This part is the floor and both end walls of a tracked carrier's hull, 60 a year. From the hull's middle (x right as seen from the front, y rearward, z above ground), it closes the 862 mm between two side plates, and its ends meet 40 mm tubes with outer faces at y ±785 and undersides at z 415; it stays 110 mm off the ground and rises at both ends for ramps. On it stand units of 79 kg in all, each on four M6 screws 15 mm inside its base corners: 280×480 at −275, 67; 260×150 at 20, −400; 220×440 at 250, 27; 240×440 at −240, −445; 184×400 at 300, −480; 110×170 at ±120, 408; 110×200 at −10, 27; 200×110 at 295, 390; 130×90 at −45, −590. Each end carries a scanner (M5 at x ±28, z 265/325), the front a 282×182 hatch at −271, 315, the rear two 180 mm fans at ±320, 305 (four M5 each, in a 153 mm square) and an isolator at −150, 265 (four M5, ±28 mm from its shaft both ways). A 21 mm exhaust hose leaves through the floor at −395, −470, in a grommet for a 28 mm hole, and an M6 earth stud stands at 0, 250.

Floor and end walls can be one sheet, which leaves only the seams to the side plates and tubes. I use 3 mm S235, laser-cut from a blank about 2,070 mm long and bent four times by 45°, with 4 mm inside radius. The floor lies at 125 mm, and a 65 × 65 mm slope at each end gives the ramp clearance. The end walls reach 0.4 mm above the tubes' undersides, into their rounded lower corners, where the weld goes.

All openings are cut flat, before bending. The forty foot holes are 8.7 mm, for self-clinching M6 nuts, so every unit is screwed down from above and nobody has to reach under the hull. The hatch opening leaves 3 mm all round. The fans get 172 mm air openings. Further holes take the scanners' cables, the isolator's shaft, an exhaust hose and an earth stud.

The model, in FreeCAD:

```python
"""Hull pan."""

import math
import FreeCAD as App
import Part
from FreeCAD import Vector

CLEAR = {3: 3.4, 4: 4.5, 5: 5.5, 6: 6.6, 8: 9, 10: 11, 12: 13.5, 16: 17.5}
CLINCH = {4: (5.4, 7.9, 2), 5: (6.4, 8.7, 2), 6: (8.7, 11, 4)}  # self-clinching nuts: hole, body, height
STUD = 6
GROMMETS = {"Grommet 20x3": (20, 15, 3), "Grommet 20x4": (20, 15, 4), "Grommet 12x2.5": (12, 8, 2.5), "Grommet 12x2": (12, 8, 2),
            "Grommet 28x3": (28, 21, 3)}  # hole, bore, panel


def grid(us, vs):
    return [(u, v) for u in us for v in vs]


def shifted(points, centre):
    return [(u + centre[0], v + centre[1]) for u, v in points]


def corners(du, dv, centre=(0, 0)):
    return grid((centre[0] - du, centre[0] + du), (centre[1] - dv, centre[1] + dv))


HULL_X, HULL_Y, HULL_FLOOR, HULL_CHAMFER, PAN_T, SIDE_T = 435, 785, 125, 65, 3, 4
TUBE = 40
LOWER_Z = 435
FAN_180 = {"size": 180, "thick": 65, "pitch": 153, "screw": 5}
HULL_FANS, AIR_WAY, EXHAUST_PORT = grid((-320, 320), (305,)), 172, (-395, -470)
BATTERY_SWITCH_AT = (-150, 265)
BATTERY_SWITCH_SCREWS = corners(28, 28)
HATCH = (-271, 315)
HATCH_SIZE = (282, 182)
HATCH_GAP = 3
SCANNER_SCREWS, SCANNER_CABLE = corners(28, 30, (0, 295)), (0, 295)
BATTERY, CHARGER, TANK = ((280, 480, 230), [(-275, 67)]), ((260, 150, 80), [(20, -400)]), ((220, 440, 190), [(250, 27)])
PUMP, INVERTER = ((240, 440, 230), [(-240, -445)]), ((184, 400, 70), [(300, -480)])  # the pump's vanes are changed through the hatch
TRAVEL_DRIVE, CONVERTER = ((110, 170, 60), [(-120, 408), (120, 408)]), ((110, 200, 50), [(-10, 27)])
SWITCHGEAR = ((200, 110, 130), [(295, 390)])
FILTER = ((130, 90, 220), [(-45, -590)])
HULL_UNITS = {"Vacuum pump": PUMP, "Inverter": INVERTER, "Switchgear": SWITCHGEAR, "Vacuum filter": FILTER, "Charger": CHARGER, "Battery": BATTERY,
              "Vacuum tank": TANK, "Converter": CONVERTER, "Travel drive": TRAVEL_DRIVE}
FLOOR_Z = HULL_FLOOR + PAN_T
EARTH = {"pan": (0, 250), "deck": (610, 680), "back": (660, 830), "front lid": (620, 215), "rear lid": (620, 600), "cheek": (400, 760)}  # studs


def feet(size, centre=(0, 0)):
    return corners(size[0] / 2 - 15, size[1] / 2 - 15, centre)


def fan_screws(fan, centre=(0, 0)):
    return corners(fan["pitch"] / 2, fan["pitch"] / 2, centre)


def all_feet(units):
    return [foot for size, places in units.values() for at in places for foot in feet(size, at)]


AXES = {"x": Vector(1, 0, 0), "y": Vector(0, 1, 0), "z": Vector(0, 0, 1)}


def level(axis, at, u, v):
    return {"x": Vector(at, u, v), "y": Vector(u, at, v), "z": Vector(u, v, at)}[axis]


def outline(axis, points, at):
    """A closed outline through (u, v) or (u, v, corner radius)."""
    edges, ends = [], []
    for before, here, after in zip(points[-1:] + points[:-1], points, points[1:] + points[:1]):
        p = level(axis, at, *here[:2])
        back = (level(axis, at, *before[:2]) - p).normalize()
        on = (level(axis, at, *after[:2]) - p).normalize()
        radius, half = here[2] if len(here) > 2 else 0, back.getAngle(on) / 2
        reach = radius / math.tan(half)
        middle = p + (back + on).normalize() * (radius / math.sin(half) - radius)
        ends.append((p + back * reach, middle, p + on * reach, radius))
    for a, b in zip(ends, ends[1:] + ends[:1]):
        if a[3]:
            edges.append(Part.Arc(a[0], a[1], a[2]).toShape())
        edges.append(Part.LineSegment(a[2], b[0]).toShape())
    return Part.Face(Part.Wire(edges))


def span(u0, u1, v0, v1, radius=0):
    return [(u0, v0, radius), (u1, v0, radius), (u1, v1, radius), (u0, v1, radius)]


def plate(width, height, radius=0, centre=(0, 0)):
    return span(centre[0] - width / 2, centre[0] + width / 2, centre[1] - height / 2, centre[1] + height / 2, radius)


def prism(axis, points, start, end):
    return outline(axis, points, start).extrude(AXES[axis] * (end - start))


def rounds(axis, points, d, start, end):
    return [Part.makeCylinder(d / 2, abs(end - start), level(axis, min(start, end), u, v), AXES[axis]) for u, v in points]


def bent(path, thick, radius=None):
    """The section of a sheet that lies to the left of a path, with its bends."""
    radius, points = radius or thick, [Vector(p[0], p[1], 0) for p in path]
    ways = [(b - a).normalize() for a, b in zip(points, points[1:])]
    near, far = [], []
    for k, p in enumerate(points):
        a, b = ways[max(k - 1, 0)], ways[min(k, len(ways) - 1)]
        q, turn = p + Vector(-a.y - b.y, a.x + b.x, 0) * (thick / (1 + a.dot(b))), round(a.cross(b).z, 6)
        near.append((p.x, p.y, (radius + thick * (turn > 0)) * bool(turn)))
        far.append((q.x, q.y, (radius + thick * (turn < 0)) * bool(turn)))
    return near + far[::-1]


knee, toe = HULL_FLOOR + HULL_CHAMFER, HULL_Y - HULL_CHAMFER
top, half = LOWER_Z - TUBE / 2 + 0.4, HULL_X - SIDE_T  # up to the tube's rounded corner
hull = prism("x", bent([(-HULL_Y, top), (-HULL_Y, knee), (-toe, HULL_FLOOR), (toe, HULL_FLOOR), (HULL_Y, knee), (HULL_Y, top)], PAN_T, 4),
             -half, half)
cuts = [prism("y", plate(HATCH_SIZE[0] + 2 * HATCH_GAP, HATCH_SIZE[1] + 2 * HATCH_GAP, 3, HATCH), -HULL_Y, PAN_T - HULL_Y)]
for way in (1, -1):
    cuts += rounds("y", SCANNER_SCREWS, CLEAR[5], way * HULL_Y, way * (HULL_Y - PAN_T))
    cuts += rounds("y", [SCANNER_CABLE], 20, way * HULL_Y, way * (HULL_Y - PAN_T))
cuts += rounds("y", HULL_FANS, AIR_WAY, HULL_Y - PAN_T, HULL_Y)
cuts += rounds("y", [screw for at in HULL_FANS for screw in fan_screws(FAN_180, at)] + shifted(BATTERY_SWITCH_SCREWS, BATTERY_SWITCH_AT), CLEAR[5],
               HULL_Y - PAN_T, HULL_Y)
cuts += rounds("y", [BATTERY_SWITCH_AT], 22, HULL_Y - PAN_T, HULL_Y)
cuts += rounds("z", [EXHAUST_PORT], GROMMETS["Grommet 28x3"][0], HULL_FLOOR, FLOOR_Z)
cuts += rounds("z", all_feet(HULL_UNITS), CLINCH[6][0], HULL_FLOOR, FLOOR_Z)
cuts += rounds("z", [EARTH["pan"]], STUD, HULL_FLOOR, FLOOR_Z)

result = hull.cut(cuts)
Part.show(result)
```
